- Holds a robot's battery pack on the floor plate; the pack is lifted out upward without tools.
- Datum: the floor plate's top, under the pack's centre; x across, y along.
- Pack: 72 (x) × 58 (y) × 39 mm, 340 g, on a 3 mm foam pad. It must stay put with the robot in any attitude.
- A hook-and-loop strap, 20 mm wide and 1.2 mm thick, passes over the pack in the x direction.
- Floor plate: 3 mm thick, M3 countersunk holes at (±26, ±18), screws from below.
- Room: x ±45 between screw bosses; circuit boards begin at y −39 and y 35.
- Dry inside, with shocks from kerbs and drains. 150 a year.

The pack weighs 3.3 N, so the tray has to locate it more than carry it. I laser-cut it from 1.5 mm 5052, which folds without cracking at an inside radius of 1.5 mm. There are four folds and no welds.

The folded walls leave 75 × 59 mm inside, which clears the pack by 1.5 mm at each side and 0.5 mm at each end. The two sides are 26 mm high, because they carry the strap's slots at 18 mm. The slots are 24 × 3 mm. The end lips need only stop the pack from sliding, so they are 12 mm high. The pack stands well above all four, where a hand can grip it.

Sheet of 1.5 mm would hold three turns of an M3 thread, so four 4.2 mm holes take clinch nuts. Outside, the tray is 78 × 62 mm and fits between the bosses and boards.

The model, in FreeCAD:

```python
"""Battery tray."""

import math

import FreeCAD as App
import Part
from FreeCAD import Vector

TRAY_BASE, TRAY_T, TRAY_R, TRAY_SIDE, TRAY_LIP = (72, 56), 1.5, 1.5, (44, 26), (50, 12)  # sides and lips: length and height
TRAY_NUTS, CLINCH_HOLE = [(x, y) for x in (-26, 26) for y in (-18, 18)], 4.2
STRAP_W = 20
STRAP_SLOT_Z = 18


def channel_section(base, height):
    """A U of the tray's sheet, whose flat base has this width."""
    b = base / 2
    zc = TRAY_T + TRAY_R  # centre height of the bends
    outer, inner = TRAY_R + TRAY_T, TRAY_R
    edges = []
    # along the outside from left to right, then back along the inside
    for r, next_r, side in ((outer, inner, 1), (inner, outer, -1)):
        d = r * math.sqrt(0.5)
        start_top = Vector(-side * (b + r), 0, height)
        start_bend = Vector(-side * (b + r), 0, zc)
        start_floor = Vector(-side * b, 0, zc - r)
        end_floor = Vector(side * b, 0, zc - r)
        end_bend = Vector(side * (b + r), 0, zc)
        end_top = Vector(side * (b + r), 0, height)
        next_top = Vector(side * (b + next_r), 0, height)
        edges += [
            Part.LineSegment(start_top, start_bend).toShape(),
            Part.Arc(start_bend, Vector(-side * (b + d), 0, zc - d), start_floor).toShape(),
            Part.LineSegment(start_floor, end_floor).toShape(),
            Part.Arc(end_floor, Vector(side * (b + d), 0, zc - d), end_bend).toShape(),
            Part.LineSegment(end_bend, end_top).toShape(),
            Part.LineSegment(end_top, next_top).toShape(),
        ]
    return Part.Face(Part.Wire(edges))


def channel(base, height, length):
    """The U section, extruded along Y about the origin."""
    section = channel_section(base, height).translated(Vector(0, -length / 2, 0))
    return section.extrude(Vector(0, length, 0))


STRAP_SLOT = (STRAP_W + 4, 3)

floor = Part.makeBox(TRAY_BASE[0], TRAY_BASE[1], TRAY_T, Vector(-TRAY_BASE[0] / 2, -TRAY_BASE[1] / 2, 0))
sides = channel(TRAY_BASE[0], TRAY_SIDE[1], TRAY_SIDE[0])
lips = channel(TRAY_BASE[1], TRAY_LIP[1], TRAY_LIP[0]).rotated(Vector(0, 0, 0), Vector(0, 0, 1), 90)
tray = floor.multiFuse([sides, lips]).removeSplitter()

# strap slot through both sides
x0 = -TRAY_BASE[0]
r = STRAP_SLOT[1] / 2
y = STRAP_SLOT[0] / 2 - r
z = STRAP_SLOT_Z
slot = Part.Wire([
    Part.LineSegment(Vector(x0, -y, z - r), Vector(x0, y, z - r)).toShape(),
    Part.Arc(Vector(x0, y, z - r), Vector(x0, y + r, z), Vector(x0, y, z + r)).toShape(),
    Part.LineSegment(Vector(x0, y, z + r), Vector(x0, -y, z + r)).toShape(),
    Part.Arc(Vector(x0, -y, z + r), Vector(x0, -y - r, z), Vector(x0, -y, z - r)).toShape(),
])
tray = tray.cut(Part.Face(slot).extrude(Vector(2 * TRAY_BASE[0], 0, 0)))

for nut_x, nut_y in TRAY_NUTS:
    tray = tray.cut(Part.makeCylinder(CLINCH_HOLE / 2, TRAY_T + 2, Vector(nut_x, nut_y, -1)))

result = tray.removeSplitter()
Part.show(result)
```
